- Spacer on the upright shaft of an oil-free vacuum pump, turning at 18,000 rpm. It carries the rotor disc, is the turning half of a purged labyrinth, and lets oil out to the bearings below.
- Datum: top of the upper bearing's inner ring (Ø25 to 32), z = 0.
- Shaft: Ø25.001 up to z = 36.1, with a Ø2 oil hole right across it at z = 3.
- Above: a ground shim, Ø22.2 to 32, whose underside must lie at z = 38.12. The Ø220 disc on it runs only 0.12 mm over a fixed plate.
- Fixed housing round it: a Ø42 oil room up to z = 6.5, then the labyrinth's Ø32.3 bore up to z = 38. Oil drains from the room below z = 4.7.
- The rotor nuts clamp it endwise. It meets oil, nitrogen and damp process gas.
- Yearly need: 500.

The disc stands on this sleeve, so its ends matter most. They are ground parallel within 0.002 mm: over a Ø31 face that tilts the Ø220 rim by 0.002 × 220 / 31 = 0.014 mm, which a 0.12 mm gap can bear. The sleeve reaches 2 mm past the shaft's Ø25 seat, so the nuts clamp sleeve and shim, not the shaft's shoulder.

It is turned from stainless 420, which can be hardened so that the clamped ends don't bruise, and resists damp gas. The bore is Ø25.02, a close sliding fit.

Inside, a groove 3 mm wide and 0.8 mm deep joins the shaft's oil hole to two Ø2 holes, whatever angle the sleeve is fitted at. Just above them a Ø38 lip, 1.1 mm thick, throws off oil that creeps upward. Its rim moves at 0.019 × 1,885 = 36 m/s.

Above the lip the outside is ground to Ø32, which leaves 0.15 mm all round in the labyrinth. The Ø31 foot stays on the bearing's inner ring.

CAD program (OpenSCAD, mm):

```openscad
// Seal sleeve.

$fn = 96;

Z_DECK = 255;
DISC_GAP = 0.12;  // between the disc and the fixed plate, cold, as the ground shim sets it. Warming to 100 C takes 0.065 of it, and run-out 0.025
PLATE_T = 24;
Z_DISC = Z_DECK + PLATE_T + DISC_GAP;
UPPER_BEARING = [25, 47, 12, 6.4, 15];
Z_UPPER = 204;
Z_SEAL = Z_UPPER + 3 * UPPER_BEARING[2];
SEAL_D = 32;
OIL_GROOVE = [0.8, 3];
// keeps the oil from the labyrinth
THROWER_D = 38;
THROWER_Z = [4.7, 5.8];
THROWER_ROOT = 0.6;
SEAL_FOOT_D = 31;
SHIM_T = 1;
OIL_HOLE_D = 2;
OIL_HOLE_Z = 3;

long = Z_DISC - SHIM_T - Z_SEAL;
r = UPPER_BEARING[0] / 2 + 0.01;
deep = OIL_GROOVE[0];
wide = OIL_GROOVE[1];

module profile() {
    // rounds the two inner corners at the thrower's root
    offset(r = -THROWER_ROOT) offset(delta = THROWER_ROOT)
        polygon([
            [r, 0],
            [SEAL_FOOT_D / 2, 0],
            [SEAL_FOOT_D / 2, THROWER_Z[0]],
            [THROWER_D / 2, THROWER_Z[0]],
            [THROWER_D / 2, THROWER_Z[1]],
            [SEAL_D / 2, THROWER_Z[1]],
            [SEAL_D / 2, long - 1],
            [SEAL_D / 2 - 0.4, long],
            [r, long]
        ]);
}

module sleeve() {
    difference() {
        rotate_extrude() profile();

        // oil groove
        translate([0, 0, OIL_HOLE_Z - wide / 2])
            cylinder(r = r + deep, h = wide);

        // oil holes
        translate([0, 0, OIL_HOLE_Z])
            rotate([90, 0, 0])
                cylinder(d = OIL_HOLE_D, h = 2 * SEAL_D, center = true);
    }
}

sleeve();
```
